When a motor's brake loses power, six springs of 39 N, on a 53.5 mm circle at 15° and every 60° on, push this plate 0.15 mm (0.34 when worn) onto a friction disc that bears from 40 to 48 mm diameter; with power on, a magnet with pole rings of 21 to 33 and 47 to 60 mm pulls it back, at about 1.2 T in the inner ring. Three round posts of 5 mm, on a 54 mm circle at 105, 225 and 345°, guide it and take its torque, up to 2.1 N m. It must clear three screw heads, 5.5 mm wide and 3 high, on the same circle at 45, 165 and 285°, a turning sleeve of 20 mm in the middle, and a 61 mm bore outside. The yearly need is 3,000.

The plate is part of the magnet's circuit, so it is mild steel, S235, and its thickness follows from the flux. The inner pole has 509 mm². At 33 mm diameter a 3.8 mm plate offers π × 33 × 3.8 = 394 mm², so 1.2 T in the pole becomes about 1.6 T in the plate, still short of hard saturation.

It is 60 mm across to cover the outer pole, with a 21 mm hole round the sleeve. Three open notches of 5.1 mm ride on the posts with 0.05 mm a side, which keeps rattle low. Each carries 2.1 / 0.027 / 3 = 26 N. Three more, 6 mm wide, clear the screw heads.

A laser cuts the outline, which avoids a blanking die at this volume. The guide notches are then milled, as their play matters. Both faces are ground, because a gap of 0.15 mm leaves no room for a bowed plate, and zinc keeps rust off.

The model, in OpenSCAD:

```openscad
/* Armature. */

$fn = 96;

BRAKE_D = 60;
BRAKE_BORE = 21;
BRAKE_CIRCLE = 54;
BRAKE_SCREW_ANGLES = [45 : 120 : 359];
SPACER_ANGLES = [105 : 120 : 359];
ARMATURE_T = 3.8;
GUIDE_W = 5.1;
NOTCH_W = 6;
NOTCH_ROOT = 0.3;
MOUTH_R = 0.6;

stock = 0;
eps = 0.01;

module slot(length, width) {
    hull()
        for (x = [-length / 2, length / 2])
            translate([x, 0]) circle(d = width);
}

// The outline of the brake's plates, with open notches of [angles, width].
module notched_disc(notches) {
    offset(r = MOUTH_R) offset(delta = -MOUTH_R)
        difference() {
            circle(d = BRAKE_D, $fn = 240);
            for (notch = notches)
                for (angle = notch[0])
                    rotate(angle)
                        translate([BRAKE_CIRCLE / 2 - NOTCH_ROOT + 5, 0])
                            slot(10, notch[1]);
        }
}

module armature() {
    difference() {
        linear_extrude(ARMATURE_T)
            notched_disc([[SPACER_ANGLES, GUIDE_W - 2 * stock], [BRAKE_SCREW_ANGLES, NOTCH_W]]);
        translate([0, 0, -eps])
            cylinder(d = BRAKE_BORE, h = ARMATURE_T + 2 * eps, $fn = 180);
    }
}

armature();
```
